In our ankle joint a coil spring lifts the toes by pushing on a cam. Please design the piece between spring and cam.

It slides in an anodised aluminium bore of 12.5. Take the bore's mouth as datum. The cam is an anodised aluminium arc of R16 on a 12 thick strut. Its nearest point stands 8.5 beyond the mouth with the toes fully up, 5.0 with the foot level, and 1.0 with the toes fully down. As the ankle turns, the contact wanders from 0.5 to 2.9 off the bore's axis.

The spring is 12 across, 48.7 long when free, with a rate of 35 N/mm. It rests on a seat 50.2 behind the mouth. We want about 300 N with the foot level; the greatest force is then near 440 N. The joint moves at every step, greased but seldom serviced. We build 100 a year.

300 N at 35 N/mm is 8.5 mm of squeeze, so the spring must be 40.2 long with the foot level. The seat is 55.2 from the cam at that point, which leaves 15 for the plunger. With the toes up, 6.5 mm of it is still guided in the bore.

Acetal slides well on anodised aluminium and spares the cam. It is turned from rod to 12.35, which leaves 0.15 of play.

The front is flat, so the force stays parallel to the bore wherever the cam touches. The flat is 8 across and holds the contact even at 2.9 off the axis. A line contact about 8 long on R16 at 440 N gives close to 60 MPa, which is high for acetal, so the face runs in grease and wear is to be tested. A 45° chamfer leads from the flat to the full diameter. The back is plain and carries the spring.

CAD program (build123d, mm):

```python
"""Plunger. Origin in the middle of its back, where the spring bears, not at the bore's mouth; Z points to the cam."""

from build123d import *

PLUNGER_D = 12.35
PLUNGER_L = 15
PLUNGER_FACE = 8


def corner(sketch, x, y):
    return sketch.vertices().sort_by_distance((x, y, 0))[0]


def turned(points):
    """The half section of a turned piece through corners (diameter, z) or (diameter, z, chamfer)."""
    with BuildSketch(Plane.XZ) as section:
        with BuildLine():
            Polyline([(p[0] / 2, p[1]) for p in points], close=True)
        make_face()
        for d, z, c in (p for p in points if len(p) > 2):
            chamfer(corner(section, d / 2, z), c)
    return section.sketch


def plunger_section():
    return turned([(0, 0), (PLUNGER_D, 0, 0.3), (PLUNGER_D, PLUNGER_L, (PLUNGER_D - PLUNGER_FACE) / 2), (0, PLUNGER_L)])


with BuildPart() as plunger:
    revolve(plunger_section(), Axis.Z)

result = plunger.part
```
